7,200 a year of a small seat for a robot's wheel suspension. A vertical shoulder screw, 10 mm shoulder and 16 mm head, passes down through the seat, a coil spring and a slot in the swing arm. The seat bears against the underside of the head, which is the datum. The arm's top face lies 60.5 mm below it at rest. The spring stands on the arm: 24 mm outside, 19.6 mm inside, 75.5 mm free, 2.9 N/mm; it must press with 52 N at rest. A rubber buffer, 17.5 mm outside and 12 mm long, sits on the screw below the seat and must meet the rising arm after 15.5 mm. Spring and buffer together can push with 200 N. Indoors, dry.

One turned piece does three jobs: it holds the spring's end, centres the coils and sets where the buffer stops the arm.

The spring needs 52 / 2.9 = 18 mm of compression, so a length of 57.5 mm. From 60.5 mm that leaves a flange 3 mm thick. It is 28 mm across, 2 mm beyond the coils all round.

The buffer's lower end must hang 60.5 − 15.5 = 45 mm below the screw head. Less the 12 mm buffer, the seat is 33 mm long, so the spigot reaches 30 mm below the flange. At 18 mm it has 0.8 mm of play inside the coils. Its end face, 17 mm across within the chamfer, backs all but the outer 0.25 mm of the buffer.

The bore is 10.2 mm, an easy fit on the shoulder. A 0.5 mm chamfer leads the spigot into the spring. 6061-T6 turns quickly, needs no coating indoors and is barely stressed by 200 N.

The part in CadQuery (millimetres):

```python
"""Spring seat, upright as fitted. Z = 0 is the flange's underside, where the spring bears; the screw head bears at z = 3."""

import cadquery as cq

SEAT_D = 28
SEAT_T = 3
SEAT_BORE = 10.2
SPIGOT_D = 18
SPIGOT_L = 30
CHAMFER = 0.5

result = (
    cq.Workplane("XY")
    .circle(SEAT_D / 2)
    .extrude(SEAT_T)
    .union(cq.Workplane("XY").circle(SPIGOT_D / 2).extrude(-SPIGOT_L))
    .faces("<Z")
    .edges()
    .chamfer(CHAMFER)
    .faces(">Z")
    .workplane()
    .hole(SEAT_BORE)
)
```
